We need the inner upright wall of a rail cart's main box beam, 120 a year. Heights are from the floor plane, lengths from the cart's middle.

- Above: the deck's underside, at 398. Below: the beam's bottom flange, top face at 272. Ends: the end plates' inner faces, at ±938. All are welded to it.
- Cross beams 12 thick are welded to its inner side at 0 and ±360.
- The beam rests on axles at ±600. For shear, let this wall take the whole side: 58 kN spread evenly between them.
- Battery gas collects under the deck between the outer cross beams and must leave through this wall at the very top, through at least 60 cm2.
- A cable crosses the right-hand wall at +810, height 352, in a push-in bush made for a 24 mm hole.

The air is dusty, and the deck above reaches about 110 C.

Everything here lies in one plane, so I laser-cut it from S235 plate, which welds readily to its neighbours. The blank is 1,876 x 126 and 8 thick.

Gas gathers at the highest point, so the vents are notches open to the top edge, not holes lower down. Four of them, 80 long and 30 deep, give about 94 cm2. They sit at ±100 and ±250, clear of the cross beams at 0 and ±360. Their lower corners are rounded to 10, to avoid a sharp notch in a loaded web.

The notches end 290 from the middle, where the shear is 58 x 290 / 1,200 = 14 kN. On the 96 mm left below a notch that peaks at 1.5 x 14,000 / (8 x 96) = 27 MPa, so 8 mm is ample.

The cable's bush needs one 24 mm hole, at +810. I cut one at -810 too, so that both ends are alike and one blank serves either side of the cart.

The model, in build123d:

```python
"""Inner web, drawn lying flat: x runs along the cart from its middle, y is the height above the floor plane."""

from build123d import *

DECK_L = 1900
DECK_T = 12
DECK_Z = 410  # top of the steel deck, above the floor plane
UNDER = DECK_Z - DECK_T
PLATE = 12
LIGHT = 8
END_Y = DECK_L / 2 - PLATE  # inner face of the end plates
VENT_Y, VENT_L, VENT_H, VENT_R = (-250, -100, 100, 250), 80, 30, 10  # notches right under the deck, where the battery's gas leaves
BEAM_Z = 260
WEB_Z = BEAM_Z + PLATE
WAY_Y, WAY_Z, WAY_D = 810, 352, 24  # holes for the cable's bush
STAND = (Align.CENTER, Align.MIN)


def holes(d, places):
    """Round holes, for a sketch to subtract."""
    with BuildSketch(mode=Mode.PRIVATE) as rounds:
        with Locations(*places):
            Circle(d / 2)
    return rounds.sketch


low = WEB_Z

with BuildPart() as plate:
    with BuildSketch():
        with Locations((0, low)):
            Rectangle(2 * END_Y, UNDER - low, align=STAND)
        add(holes(WAY_D, [(-WAY_Y, WAY_Z), (WAY_Y, WAY_Z)]), mode=Mode.SUBTRACT)
        with Locations(*[(y, UNDER) for y in VENT_Y]):
            RectangleRounded(VENT_L, 2 * VENT_H, VENT_R, mode=Mode.SUBTRACT)
    extrude(amount=LIGHT / 2, both=True)

result = plate.part
```
